- Covers the service opening over two small motors in a robot's forearm.
- The opening is 50 mm long and 56 mm wide, in the middle of a flat machined seat of 80 × 80 mm.
- Four M4 threads in the seat, 64 mm apart along the arm and 66 mm across it, centred on the opening.
- No load except handling and weld spatter, but the forearm is swung fast and every gram counts.
- The joint is set on liquid gasket and must reach IP54.
- It is taken off for service.
- 300 a year.

A flat plate is enough, and flatness is what the gasket needs. It is laser cut from 5052 sheet, tumbled to take the edges off, and painted.

The plate covers the whole seat, 80 × 80 mm, and so overlaps the opening by 15 mm lengthwise and 12 mm across. That leaves a continuous band for the gasket. The corners are rounded to 5 mm.

At 3 mm it weighs 80 × 80 × 3 × 0.0027 = 52 g, where steel would weigh 150 g. The screws are at most 66 mm apart, so the sheet stays stiff between them and presses on the gasket all round. Four 4.5 mm clearance holes leave the lid loose enough to drop on after service.

The model, in CadQuery:

```python
"""Forearm lid. x runs along the arm and z up from the seat. The origin is on the wrist's bending axis, so the opening's middle is at x = -328 and the seat at z = 134."""

import cadquery as cq

CLEAR = {3: 3.4, 4: 4.5, 5: 5.5, 6: 6.6, 8: 9, 10: 11, 12: 13.5, 14: 15.5, 16: 18}  # ISO 273 medium, except M16, which has 17.5 there

LID_X, LID_HALF, LID_Z, LID_T = (-368, -288), 40, 134, 3
LENGTH = LID_X[1] - LID_X[0]

lid = (
    cq.Workplane("XY", origin=(sum(LID_X) / 2, 0, LID_Z))
    .box(LENGTH, 2 * LID_HALF, LID_T, centered=(True, True, False))
    .edges("|Z")
    .fillet(5)
    .faces(">Z")
    .workplane()
    .rarray(LENGTH - 2 * 8, 2 * (LID_HALF - 7), 2, 2)
    .hole(CLEAR[4])
)

result = lid
```
